- Holds one wheel under the plate of a carriage that travels round steel pipe.
- Datum: the plate's underside, on the wheel's centre.
- Plate: four M5 threads, 30 mm apart along the axle and 47 mm apart along the travel. The screws go in from below and must be reachable with the wheel fitted.
- Wheel: 40 mm diameter, 20 mm wide, with a hub 29 mm long. It turns on a sleeve 30 mm long that an M5 bolt clamps endways. The axle lies 36 mm below the datum.
- Load: up to 950 N toward the plate, when the tight chain pulls this corner against the pipe.
- Water, grit and knocks.
- 400 a year.

A U-shaped bracket carries both ends of the axle, and at 400 a year it is cheapest laser-cut and bent from one blank. DC01 bends easily to a 2 mm inside radius; black paint protects it.

With 2 mm sheet, the legs stand 30 mm apart inside, so the bolt clamps them on the sleeve and the 29 mm hub keeps 1 mm of end play. The push runs up the legs into a pad that lies flat on the plate. Each leg takes 475 N. Its line is 3 mm outside the pad's flat, which bends the 30 mm wide root at 475 x 3 / 20 = 71 MPa.

Only the middle of the pad's sides is bent down, with 2 mm reliefs beside the bends. The four corners stay flat for the screws. The legs widen below the root but stay under 38 mm, so a 4 mm key passes them to the screws, 47 mm apart.

The part in CadQuery (millimetres):

```python
"""Wheel fork."""

import math
import cadquery as cq

CLEAR = {3: 3.4, 4: 4.5, 5: 5.5, 6: 6.6, 8: 9.0}  # clearance holes
WHEEL_DROP = 36
FORK_T, FORK_BEND, FORK_W, FORK_PAD_W, FORK_PAD_L, FORK_PAD_R = 2, 2, 34, 40, 57, 3
FORK_ROOT, FORK_NECK, FORK_BULGE, FORK_BULGE_AT, FORK_EYE_R, FORK_RELIEF = 30, 8, 38, 16, 7, 2
FORK_HOLES, FORK_AXLE = (30, 47), 5.3


def polar(radius, degrees, centre=(0, 0)):
    return (centre[0] + radius * math.cos(math.radians(degrees)), centre[1] + radius * math.sin(math.radians(degrees)))


def fork_pad(root):
    """The fork's top, with the reliefs beside its two bends; root is how far out the flat runs."""
    side = root + FORK_PAD_W / 2
    return (
        cq.Workplane("XY")
        .rect(FORK_PAD_W, FORK_PAD_L)
        .extrude(-FORK_T)
        .edges("|Z")
        .fillet(FORK_PAD_R)
        .pushPoints([(-side, 0), (side, 0)])
        .rect(FORK_PAD_W, FORK_ROOT + FORK_RELIEF)
        .cutBlind(-FORK_T)
        .rarray(2 * side, FORK_ROOT + FORK_RELIEF, 2, 2)
        .slot2D(FORK_PAD_W + 2 * FORK_RELIEF, FORK_RELIEF)
        .cutBlind(-FORK_T)
        .rarray(*FORK_HOLES, 2, 2)
        .circle(CLEAR[5] / 2)
        .cutBlind(-FORK_T)
    )


def fork_leg(start):
    """A leg seen from the side, from start below the top face down to the axle's eye."""
    bulge = (FORK_BULGE / 2, -FORK_BULGE_AT)
    reach = math.dist(bulge, (0, -WHEEL_DROP))
    touch = polar(FORK_EYE_R, math.degrees(math.atan2(WHEEL_DROP - FORK_BULGE_AT, bulge[0]) - math.acos(FORK_EYE_R / reach)), (0, -WHEEL_DROP))
    half = [(FORK_ROOT / 2, -start), (FORK_ROOT / 2, -FORK_NECK), bulge, touch]
    return (
        cq.Workplane("YZ")
        .polyline([(-y, z) for y, z in half[::-1]] + half)
        .threePointArc((0, -WHEEL_DROP - FORK_EYE_R), (-touch[0], touch[1]))
        .close()
        .moveTo(0, -WHEEL_DROP)
        .circle(FORK_AXLE / 2)
        .extrude(FORK_T)
        .edges("|X")
        .filter(lambda e: -FORK_BULGE_AT - 1 < e.Center().z < -FORK_NECK + 1)
        .fillet(FORK_EYE_R)
    )


outer = FORK_BEND + FORK_T
root = FORK_W / 2 - outer
bends = (
    cq.Workplane("XZ")
    .moveTo(root, 0)
    .threePointArc(polar(outer, 45, (root, -outer)), (root + outer, -outer))
    .lineTo(root + FORK_BEND, -outer)
    .threePointArc(polar(FORK_BEND, 45, (root, -outer)), (root, -FORK_T))
    .close()
    .extrude(FORK_ROOT / 2, both=True)
    .mirror("YZ", union=True)
)

fork = fork_pad(root).union(bends)
for x in (-FORK_W / 2, FORK_W / 2 - FORK_T):
    fork = fork.union(fork_leg(outer).translate((x, 0, 0)))

result = fork
```
